Wanted: the friction lining for a motorcycle's disc brake pad, 40,000 a year.

Places are (u, v) in mm from the axle's centre, with u along the pad.
- The disc has a radius of 133.5 mm. The lining must not overhang its rim.
- The lining sits on a copper-plated steel plate, 4 mm thick, that spans u = ±34 and v = 101 to 136. The plate has two 7 mm holes at (±22, 115.5).
- Two pistons press on the plate's back at (±16.5, 115.5), with 7,430 N in all.
- The drag is 3,350 N, and friction should be about 0.45.
- From plate to disc there is at least 3.8 mm when new.
- At least 2 mm must be usable, with 1 mm left at the change.
- It must shed water and dust, show when it is nearly worn, and stay on its plate when hot.

Heat and a secure bond decide the material: sintered bronze friction powder, pressed to shape and sintered onto the plate's copper. The press wants one outline along its stroke, so all the sides are straight.

The lining is 3.5 mm thick, which leaves at least 0.3 mm to the disc and gives 2.5 mm of wear down to 1 mm. It is 64 mm long and covers the zone in front of both pistons. Its outer edge is curved and stays about 2 mm inside the disc's rim. With roughly 1,600 mm² of face between the grooves and edges, the clamp presses with about 4.6 MPa.

Two studs, 7 mm across and 3 mm long, stand in the plate's holes. They key the lining in its place, but can't hold it alone if the bond fails: 3,350 N over their 77 mm² is 44 MPa of shear, more than porous friction bronze can be trusted with, above all when hot. The bond must carry the drag. Over its roughly 1,650 mm² that is only 2 MPa if it is sound, which shear tests on samples of each furnace batch must show.

Two grooves, 2 mm wide and 2 mm deep, cross the face 11 mm either side of the middle. They carry off water and dust, and vanish at 1.5 mm of lining, shortly before the change is due.

CAD program (CadQuery, mm):

```python
"""Lining. Friction face up. Two grooves shed water and dust, and are gone when the pad is due for changing."""

import cadquery as cq

BORE_V = 115.5
LINING_T = 3.5
LINING = [(-32, 101, 4), (0, 103.5, 200), (32, 101, 4), (31, 127.7, 4), (0, 133, 120), (-31, 127.7, 4)]  # centred on the pistons
LINING_GROOVE = (11, 2, 2)  # from the middle, width, depth
STUDS, STUD_D, STUD_L = [(-22, BORE_V), (22, BORE_V)], 7, 3  # key the lining into holes of the plate

u, w, deep = LINING_GROOVE
lining = cq.Workplane("XY").polyline([c[:2] for c in LINING]).close().extrude(LINING_T)
for x, y, radius in LINING:
    lining = lining.edges(cq.selectors.NearestToPointSelector((x, y, LINING_T / 2))).fillet(radius)

lining = (
    lining.faces(">Z")
    .workplane(origin=(0, BORE_V, LINING_T))
    .pushPoints([(-u, 0), (u, 0)])
    .rect(w, 40)
    .cutBlind(-deep)
)
studs = cq.Workplane("XY").pushPoints(STUDS).circle(STUD_D / 2).extrude(-STUD_L)

result = lining.union(studs)
```
